A truck's hand tiller swivels on a vertical spindle, which needs a bearing housing in the deck. Heights are from the deck's top face, and radii from the spindle's axis.

- The deck is 12.7 mm steel, and may be opened round the axis.
- Two sealed ball bearings, 35 x 62 x 14 mm, centred at -1 and -77 mm. Their outer rings are pressed in on the bench; the spindle is added later by hand.
- A felt friction ring, 66 x 80 mm, rests on the housing at +10 mm. A swinging arm passes over it at +18 mm.
- Two 16 mm stop dowels stand in the deck at 75 mm radius.
- An angle sensor, 82 mm across, hangs below at -90 mm on two M4 screws, 71 mm apart.
- Load: 1,000 N down, with a moment of 455 N m.
- Removable from above. 150 a year.

Bearings 76 mm apart turn 455 N m into two forces of 6 kN. On a seat 62 mm wide and 14 mm long that presses with only 7 MPa, so aluminium 6061-T6 will do, turned from a slug.

The body is 80 mm across and hangs through the deck. Each bearing seat opens outward and ends at a shoulder, with a 56 mm bore between. Load from above rests on the upper shoulder, and a pull upward on the lower. The seats are 0.025 mm under size to grip the outer rings.

A flange 120 mm across and 10 mm thick rests on the deck, 7 mm clear of the stop dowels, and carries the felt at the right height. Four M6 screws on a 100 mm circle hold it; at full moment, the most loaded one takes about 2.6 kN. Their heads end at +16 mm, 2 mm under the arm.

The wall round the lower seat is 9 mm thick, enough for the sensor's two M4 threads.

The part in build123d (millimetres):

```python
"""Tiller housing. Here z is measured from the floor: the deck's top face, the brief's zero, is at z = 954."""

from functools import cache
from build123d import *

PITCH = {3: 0.5, 4: 0.7, 5: 0.8, 6: 1, 8: 1.25, 10: 1.5, 12: 1.75}
CLEAR = {3: 3.4, 4: 4.5, 5: 5.5, 6: 6.6, 8: 9, 10: 11}
DECK_TOP = 954
HOUSING_D, HOUSING_BORE, HOUSING_FLANGE, HOUSING_PCD, HOUSING_Z = 80, 56, 120, 100, (864, 964)
TILLER_BEARING_Z = (870, 946)


def turned(length, degrees):
    return Vector(length, 0).rotate(Axis.Z, degrees)


def ring(pcd, count, start=0.0, about=(0, 0)):
    return [(about[0] + p.X, about[1] + p.Y) for p in (turned(pcd / 2, start + 360 * k / count) for k in range(count))]


Z = Vector(0, 0, 1)
CUT = Mode.SUBTRACT
STANDING = (Align.CENTER, Align.CENTER, Align.MIN)


def boss(points, way, d, length, mode=Mode.ADD):
    with Locations(*[Plane(p, z_dir=way) for p in points]):
        Cylinder(d / 2, length, align=STANDING, mode=mode)


def drill(points, way, d, depth):
    boss(points, way, d, depth, CUT)


def blind(points, way, d, depth):
    """Holes that end in the drill's point."""
    drill(points, way, d, depth)
    with Locations(*[Plane(Vector(p) + Vector(way) * depth, z_dir=way) for p in points]):
        Cone(d / 2, 0, 0.3 * d, align=STANDING, mode=CUT)


def tap(points, way, size, depth, pitch=None):
    """Blind tapped holes: the thread, and under it the core hole."""
    pitch = pitch or PITCH[size]
    drill(points, way, size, depth)
    blind(points, way, size - pitch, depth + 2 * pitch)


def outline(points, plane=Plane.XY):
    """A polygon through (u, v) or (u, v, corner radius)."""
    flat = [p[:2] for p in points]
    clockwise = sum(a[0] * b[1] - a[1] * b[0] for a, b in zip(flat, flat[1:] + flat[:1])) < 0
    with BuildSketch(plane) as sketch:
        Polygon(*(flat[::-1] if clockwise else flat), align=None)
        for u, v, r in (p for p in points if len(p) > 2 and p[2]):
            fillet(sketch.vertices().sort_by_distance((u, v, 0))[0], r)
    return sketch.sketch


def lathe(points, mode=Mode.ADD):
    """Revolves a half section of (radius, z) about the z axis."""
    revolve(outline(points, Plane.XZ), Axis.Z, mode=mode)


def at_z(z, points):
    return [(x, y, z) for x, y in points]


BEARING_6007 = (35, 62, 14)
RING_PRESS = 0.025  # P7 on outer rings
SWIVEL_SENSOR_PCD = 71


@cache
def make_tiller_housing():
    (low, top), seat, r = HOUSING_Z, (BEARING_6007[1] - RING_PRESS) / 2, HOUSING_D / 2
    lower, upper = TILLER_BEARING_Z[0] + BEARING_6007[2], TILLER_BEARING_Z[1]
    with BuildPart() as part:
        lathe([(seat + 0.5, low), (r - 1, low), (r, low + 1), (r, DECK_TOP), (HOUSING_FLANGE / 2, DECK_TOP), (HOUSING_FLANGE / 2, top - 1), (HOUSING_FLANGE / 2 - 1, top),
               (seat + 0.5, top), (seat, top - 0.5), (seat, upper), (HOUSING_BORE / 2, upper), (HOUSING_BORE / 2, lower), (seat, lower), (seat, low + 0.5)])
        drill(at_z(DECK_TOP, ring(HOUSING_PCD, 4, 45)), Z, CLEAR[6], top - DECK_TOP)
        tap(at_z(low, ring(SWIVEL_SENSOR_PCD, 2)), Z, 4, 10)
    return part.part


result = make_tiller_housing()
```
